A round holding magnet, 30 mm across, catches a pendulum's hanging bar by this part and lets it go. The bar is 38.1 mm wide and 12.7 mm thick, and an M6 stud, 20 mm long with its knob, comes through it on the centreline. From that stud as datum, the part must offer the magnet a flat face behind the bar, no more than 45 mm away, and turn at least 25 degrees each way to meet the magnet squarely before the knob locks it. The pull should pass through the bar's thickness, so that it doesn't twist the bar. The magnet can pull with 250 N. Fitters handle the part indoors; two are made a year.

It has to be magnetic, so it is mild steel, milled from one block into an L: a tongue beside the bar and a pad behind it.

The pad is 31.75 mm square, enough to cover the 30 mm magnet, and 6.35 mm thick. It reaches back across the bar, which puts its centre 3 mm from the bar's mid-plane. Its front face stands 32 mm from the stud, so the corners meet the bar only after 31 degrees of turn, and its back face is 38.35 mm away.

The tongue is 6.35 mm thick and threaded M6, so the knob draws it against the bar. It is weakest at that thread, where 10 mm of width remains. The full 250 N, 12.7 mm off the tongue's middle, bends it with 3,175 / 67 = 47 MPa, a fifth of the steel's yield.

The model, in FreeCAD:

```python
"""Keeper."""

import FreeCAD as App
import Part
from FreeCAD import Vector

KEEPER_T = 6.35
KEEPER_TONGUE = 16
KEEPER_REACH = 32
KEEPER_W = 31.75
KEEPER_L = 31.75


def keeper_pad():
    return Part.makeBox(KEEPER_T, KEEPER_W, KEEPER_L, Vector(KEEPER_REACH, -KEEPER_W / 2, -KEEPER_T))


def keeper_tongue():
    arc = Part.Arc(
        Vector(0, KEEPER_TONGUE / 2, 0),
        Vector(-KEEPER_TONGUE / 2, 0, 0),
        Vector(0, -KEEPER_TONGUE / 2, 0),
    ).toShape()
    sides = Part.makePolygon([
        Vector(0, -KEEPER_TONGUE / 2, 0),
        Vector(KEEPER_REACH, -KEEPER_W / 2, 0),
        Vector(KEEPER_REACH, KEEPER_W / 2, 0),
        Vector(0, KEEPER_TONGUE / 2, 0),
    ])
    outline = Part.Face(Part.Wire([arc] + sides.Edges))
    return outline.extrude(Vector(0, 0, -KEEPER_T))


keeper = keeper_tongue().fuse(keeper_pad()).removeSplitter()
hole = Part.makeCylinder(6 / 2, KEEPER_T + 2, Vector(0, 0, -KEEPER_T - 1))
keeper = keeper.cut(hole)

result = keeper
Part.show(result)
```
